A pipette's delivered volume is trimmed by shifting the plunger's lower stop, at 67 µL per mm, and this part holds that stop and is turned by a service key from above. Taking the top edge of the surrounding body as zero, the body has an M17 x 1 internal thread 8.5 mm deep whose two split arms pinch what is screwed in; a stop sleeve, 12.4 to 15.5 mm across its end, pushes up at 5 mm below with 13 N; and above the edge the handle leaves an opening of 18.2 mm, then 19 mm from 1 mm up. The plunger's stem runs through and needs guiding: fully pressed, it is 11.75 mm across at 2.5 mm above the edge and narrows downwards by 0.55° a side. The upper stop is a polyamide nut that swells in damp air; 100,000 pieces a year.

Fine trimming comes from the thread: 1 mm a turn is 67 µL, so 1 µL takes about 5°, without steps. The pinching arms keep the setting, so the nut needs no lock of its own.

I choose PA6 because the upper stop is PA6 too. In damp air both swell and move their stops the same way, which cancels part of the error.

The nut is 7.5 mm tall. Its 6.2 mm of thread is topped by a collar of 17.8 mm, which passes the handle's opening and stays 1.2 mm above the body, leaving room to screw down. Four notches, 1.6 mm wide, take the key.

The bore guides the stem. It tapers with it, from 11.9 mm at the top to 11.76 mm at the foot, so the play at full press is about 0.15 mm over the whole height. That taper is also the draft for the mould's core.

The model, in FreeCAD:

```python
"""Calibration nut. Z runs up from its foot, which lies 5 mm below the body's top edge."""

from math import radians, tan
import FreeCAD as App
import Part
from FreeCAD import Vector

DRAFT = 0.55
FIT = 0.1
CAL_THREAD = 17
CAL_HEIGHT = 7.5
COLLAR = (17.8, 1.3)
STEM_D = 11.8


def taper(length):
    """What draft adds to a diameter over this length."""
    return 2 * length * tan(radians(DRAFT))


collar = CAL_HEIGHT - COLLAR[1]
lead_in = Part.makeCone((CAL_THREAD - 1) / 2, CAL_THREAD / 2, 0.5)
thread = Part.makeCylinder(CAL_THREAD / 2, collar - 0.5, Vector(0, 0, 0.5))
flange = Part.makeCylinder(COLLAR[0] / 2, COLLAR[1], Vector(0, 0, collar))
nut = lead_in.multiFuse([thread, flange]).removeSplitter()

# collar, with notches for the service key
notch = Part.makeBox(CAL_THREAD - 2, 1.6, COLLAR[1], Vector(-(CAL_THREAD - 2) / 2, -0.8, collar))
for angle in (45, 135):
    nut = nut.cut(notch.rotated(Vector(0, 0, 0), Vector(0, 0, 1), angle))

# guides the stem, and tapers with it
bore = Part.makeCone((STEM_D + FIT - taper(CAL_HEIGHT)) / 2, (STEM_D + FIT) / 2, CAL_HEIGHT)
nut = nut.cut(bore).removeSplitter()

result = nut
Part.show(result)
```
